When a magnetically centred pump rotor is knocked sideways at 60,000 rpm, this piece must be the first thing to touch, before 0.3 mm of movement is used up. It sits in an 8 mm hole, 11.5 mm deep, in the floor of the aluminium shaft's end, and reaches up through a dry ball bearing of 8 mm bore that lies 3.8 to 8.8 mm above that floor; the fixed space beyond the bearing is 14 mm wide and ends 12.5 mm above the floor. The pump works in high vacuum, so no gas may be trapped, and 1,500 are needed a year.

Sliding contact at full speed needs a hard, round surface. The pin is turned from 420 stainless steel, hardened to 50 HRC and ground.

The free end is 7.7 mm in diameter, so it meets the 8 mm bearing after 0.15 mm, half the movement allowed. It stands 11 mm above the floor, through the whole bearing and 1.5 mm short of the end of the space.

The lower 10 mm is 8.04 mm in diameter, a press fit of 0.02 mm on the radius, with a tapered lead-in of 1 mm. The hole is 1.5 mm deeper than the pin, and that pocket would leak gas slowly into the vacuum. A 2.5 mm bore through the pin vents it.

CAD program (build123d, mm):

```python
"""Touchdown pin, free end up. Its lower end is at z = 0, so the floor of the shaft's end is at z = 10."""

from build123d import *

PRESS = 0.02
PIN_R = 4
PIN_DEPTH = 10
PIN_VENT = 1.25
TOUCHDOWN = 0.15
PIN = [(3.7, 0), (PIN_R + PRESS, 1), (PIN_R + PRESS, PIN_DEPTH), (PIN_R - TOUCHDOWN, PIN_DEPTH + 0.5), (PIN_R - TOUCHDOWN, 20), (3.2, 21)]


def outline(corners):
    """The face inside these corners."""
    with BuildSketch() as sketch:
        with BuildLine():
            Polyline([c[:2] for c in corners], close=True)
        make_face()
        for x, y, radius in (c for c in corners if len(c) == 3):
            fillet(sketch.vertices().sort_by_distance((x, y, 0))[0], radius)
    return sketch.face()


def section(outside, inside=0):
    """Half the section of a turned piece; inside is a profile or the radius of a plain bore."""
    if not isinstance(inside, list):
        inside = [(inside, outside[0][1]), (inside, outside[-1][1])]
    return Plane.XZ * outline([*outside, *inside[::-1]])


outside = PIN
inside = PIN_VENT

with BuildPart() as part:
    revolve(section(outside, inside))

result = part.part
```
